Behind the dark front pane of a robot vacuum, a circuit board looks out with infrared parts. This piece keeps their light apart. Datum: the board's front face is z = 0, z points forward, x runs from the middle along the row of parts.

- Two obstacle sensors, centred at x ±30. Each has a sender and a receiver 6.5 mm to either side of its centre.
- Two dock receivers share the space between them. Each must see only its own side, over as wide a field as possible.
- Pane: its inner face is a cylinder of radius 156.3, with an upright axis 146 mm behind the board's face.
- Pane bosses, 4.4 mm at the tip and 4.6 at the root, come through to the board at x ±30.
- Room above and below the row: 6.5 mm each.
- No light may leak from sender to receiver inside.
- It carries no load. 50,000 a year.

Light leaks through gaps and thin pale walls, so this is one black ABS moulding that fills the space from board to pane. Its front follows the pane's curve with 0.05 mm to spare. It is 10.3 mm deep in the middle and 4.9 mm at the ends.

Each sender and receiver has its own tube, 5.4 x 4 mm. The screw bosses pass between the two tubes of a pair, through 4.6 mm holes that widen toward the pane as the bosses do. They locate the hood, and it needs no fastening of its own between board and pane.

In the middle are two open cells, each 17.9 x 8 mm at the board, for a wide view. A wall of 1.4 mm separates them and shades the right receiver from a beam that comes from the left, so the controller can tell the sides apart. This works only if the board carries each receiver close beside the wall: in the middle of its cell, 9 mm from the wall, it would see at least 40 degrees across to the other side. With its centre 3 mm from the wall it still sees at least 15 degrees across. So the need that each sees only its own side is missed near straight ahead, where both receivers see the dock. To meet it, the wall must get a lip on each side at the pane, 1.4 mm thick and as high as the cell, that reaches out over the whole receiver, to its edge farther from the wall. Light that passes the lip can then reach the receiver only from its own side, and the view outward stays as wide. Dead ahead neither receiver sees the dock then, and the controller must hold its course there. The mould forms the cells from the board's side, so the lips need no slides.

All openings run straight through with 0.7 degrees of draft, so the mould needs no slides.

The model, in CadQuery:

```python
"""Front hood. Light tubes for the two front pairs, and a wall between the two dock receivers, so that each looks to its own side. The board lies on z = 0."""

import cadquery as cq

SIDES = (1, -1)  # left, right
DRAFT = 0.7
BUMPER_R = 160
LENS_X = 6.5
HOOD_SIZE = (21.6, 6.4)
LIGHT_TUBE = (5.4, 4)
BAFFLE_T = 1.4
BUMPER_Z = 20.5
WINDOW_Z = 44
PANE_T = 1.4
SENSOR_Y = -146
SENSOR_SCREW_X = 30
PANE_PAD = 1.6


def prism(x0, x1, y0, y1, r, height, draft):
    """A rounded rectangle at z = 0, carried up to the height; it narrows on the way by the draft."""
    return (
        cq.Workplane("XY", origin=((x0 + x1) / 2, (y0 + y1) / 2, 0))
        .sketch()
        .rect(x1 - x0, y1 - y0)
        .vertices()
        .fillet(r)
        .finalize()
        .extrude(height, taper=draft)
    )


def bumper_r(z):
    """The radius of the bumper's face above its band."""
    return BUMPER_R - 0.4 - (z - BUMPER_Z) * 0.012


PANE_INSIDE = bumper_r(WINDOW_Z) - PANE_T - PANE_PAD

(x, y), (u, v), deep = [size / 2 for size in HOOD_SIZE], [size / 2 for size in LIGHT_TUBE], 12
end, cell = SENSOR_SCREW_X + x, SENSOR_SCREW_X - x

hood = prism(-end, end, -y, y, 0.5, deep, DRAFT).union(
    prism(-cell - 0.6, cell + 0.6, -5.2, 5.2, 1, deep, DRAFT)
)
pane = cq.Workplane("XZ", origin=(0, 0, SENSOR_Y)).circle(PANE_INSIDE - 0.05).extrude(10, both=True)
hood = hood.intersect(pane)

openings = [
    prism(BAFFLE_T / 2, cell - 0.6, -4, 4, 0.3, deep, DRAFT),
    cq.Workplane("XY", origin=(SENSOR_SCREW_X, 0, 0)).circle(4.6 / 2).extrude(deep, taper=-DRAFT),
]
for s in SIDES:
    lens = SENSOR_SCREW_X + s * LENS_X
    openings.append(prism(lens - u, lens + u, -v, v, 0.3, deep, DRAFT))

for opening in openings:
    hood = hood.cut(opening).cut(opening.mirror("YZ"))

result = hood
```
